- Closes the lower end of an oscillating knife's round case, and keeps two ball bearings in it.
- Datum: the case's lower face, z = 0, on the tool's axis.
- Case: 48 mm in diameter, with four M3 threads, 6 mm deep, on a 43 mm circle.
- Bearings: outer rings 37 mm in diameter, flush with the case's face. Their inner rings turn with the shaft and reach 29 mm.
- Shaft: 27 mm thick just below the case; at z = -4 a 36 mm collar begins. Both turn, while the case stands still.
- Load: about 220 N along the axis, reversing in up to 300 cycles a second.
- Room: 70 mm in diameter round the axis.
- Some oil, fibre dust; 200 a year.

Only 4 mm lies between case and turning collar, so this is a thin ring: 5052 sheet, 3 mm thick, laser-cut and countersunk, then faced back by 0.4 mm round a raised land. It runs 1 mm clear of the collar.

The land, 33 mm inside and 36.5 mm outside, laps the outer rings by 1.75 mm all round. It stays 2 mm outside the inner rings and 3 mm clear of the shaft, so nothing that turns touches it.

The land is there to clamp the bearings, as their rings are only flush. Each bearing may be 0.12 mm narrow, so a flat plate would leave the pair up to 0.24 mm to hammer in once the case is warm and grips them less. The land is 0.4 mm high and enters the bearings' bore with 0.25 mm to spare all round. It meets the lower outer ring while the rest of the plate is still 0.16 to 0.4 mm off the case, which also allows for a bore 0.1 mm too deep. Fibre may lodge in that gap, but nothing turns there.

The outside is 52 mm, wider than the case, because of the screws. A countersunk M3 head on the 43 mm circle reaches a radius of 24.9 mm, past the case's 24 mm. The larger ring keeps 1.1 mm of metal round each head.

The 220 N is shared by four screws, 55 N each. Tightened to 0.2 N m, each pulls about 330 N, six times its share, so the land stays on the ring; a much harder pull would bend the plate over its land. Screws 8 mm long enter the case by 5 to 5.4 mm and don't bottom. Each needs thread locker against the vibration.

The model, in build123d:

```python
"""Case plate."""

import math
from functools import cache
from build123d import *

CLEAR = {3: 3.4, 4: 4.5, 5: 5.5, 6: 6.6, 8: 9, 10: 11, 14: 15.5}
SINK_M3 = 6.72  # the head of ISO 10642
UP = (0, 0, 1)
RIGHT = (1, 0, 0)
BACK = (0, 1, 0)
CUT = Mode.SUBTRACT
STANDING = (Align.CENTER, Align.CENTER, Align.MIN)


def facing(point, way):
    """The place at a point whose z points that way."""
    return Plane(point, x_dir=BACK if way[0] else RIGHT, z_dir=way).location


def circle(d, angles, z=0, y=0):
    return [(d / 2 * math.cos(math.radians(a)), y + d / 2 * math.sin(math.radians(a)), z) for a in angles]


def moved(points, x=0, y=0, z=0):
    return [(p[0] + x, p[1] + y, p[2] + z) for p in points]


def pegs(points, way, d, length, mode=Mode.ADD):
    with Locations(*[facing(p, way) for p in points]):
        Cylinder(d / 2, length, align=STANDING, mode=mode)


def drill(points, way, d, depth):
    pegs(points, way, d, depth, CUT)


def hollow(d, bore, length):
    pegs([(0, 0, 0)], UP, d, length)
    drill([(0, 0, 0)], UP, bore, length)


CASE_D = 48
CASE_PLATE_T = 3
LAND_D, LAND_H = 36.5, 0.4  # reaches the outer rings, even of two narrow bearings
CASE_SCREWS = circle(43, (45, 135, 225, 315))


@cache
def make_case_plate():
    """Clamps the outer rings in the crank case with its land, against the knife's push. Drawn upside down: z = 0 is on the lower outer ring, and z points down to the collar."""
    with BuildPart() as p:
        pegs([(0, 0, LAND_H)], UP, CASE_D + 4, CASE_PLATE_T - LAND_H)
        hollow(LAND_D, 33, CASE_PLATE_T)
        with Locations(*moved(CASE_SCREWS, z=CASE_PLATE_T)):
            CounterSinkHole(CLEAR[3] / 2, SINK_M3 / 2, CASE_PLATE_T, 90)
    return p.part


result = make_case_plate()
```
